A combat robot's two barrow tyres must keep carrying it after a blade has cut them, so each is filled with three equal rings, side by side, in place of air; that makes six rings a year. The room inside a tyre is 312 mm across at the crown and about 300 mm at its shoulders, the split rim's seat measures 152.4 mm, and the rings must hold the two beads 60 mm apart, hard against the rim's flanges. They go in by hand through the tyre's 149 mm opening, must give some 30 mm under 4.4 kN in a fall, and should weigh little.

The filling has to be firm enough to carry the robot and soft enough to wind through a 149 mm opening. Flat rings of firm foam, cut by laser, do both without a mould.

Each ring is 22 mm thick. Three make 66 mm, and closing the rim squeezes them to 60, so the foam presses both beads outward against the flanges. The outside is 312 mm, to fill the crown. The bore is 149 mm, under the 152.4 mm of the seat, so the foam is squeezed by 1.7 mm between seat and crown.

One radial slit, 4 mm wide, opens the ring into a strip that can be fed in. The slits are set apart from ring to ring, so no soft line runs across the tyre.

Twelve 45 mm holes on a 230 mm circle remove about a third of the foam. They save weight and let the ring give in a fall; how far it gives under 4.4 kN is to be tested.

The model, in FreeCAD:

```python
"""Tyre foam. A ring of the firm foam that stands in for air and backs the beads against the rim's flanges. It is slit once, to wind in through the bead"""

import math

import FreeCAD as App
import Part
from FreeCAD import Vector

TYRE_D = 330
TREAD_T = 9
BEAD_D = 149
FOAM_T = 22
FOAM_SLIT = 4
FOAM_HOLES = (12, 45, 230)  # count, size, circle

foam = Part.makeCylinder(TYRE_D / 2 - TREAD_T, FOAM_T)
cuts = [Part.makeCylinder(BEAD_D / 2, FOAM_T)]
for i in range(FOAM_HOLES[0]):
    angle = math.radians((180 + 360 * i) / FOAM_HOLES[0])
    center = Vector(math.cos(angle), math.sin(angle), 0) * (FOAM_HOLES[2] / 2)
    cuts.append(Part.makeCylinder(FOAM_HOLES[1] / 2, FOAM_T, center))
foam = foam.cut(cuts)
foam = foam.cut(Part.makeBox(TYRE_D / 2, FOAM_SLIT, FOAM_T, Vector(0, -FOAM_SLIT / 2, 0)))

result = foam.removeSplitter()
Part.show(result)
```
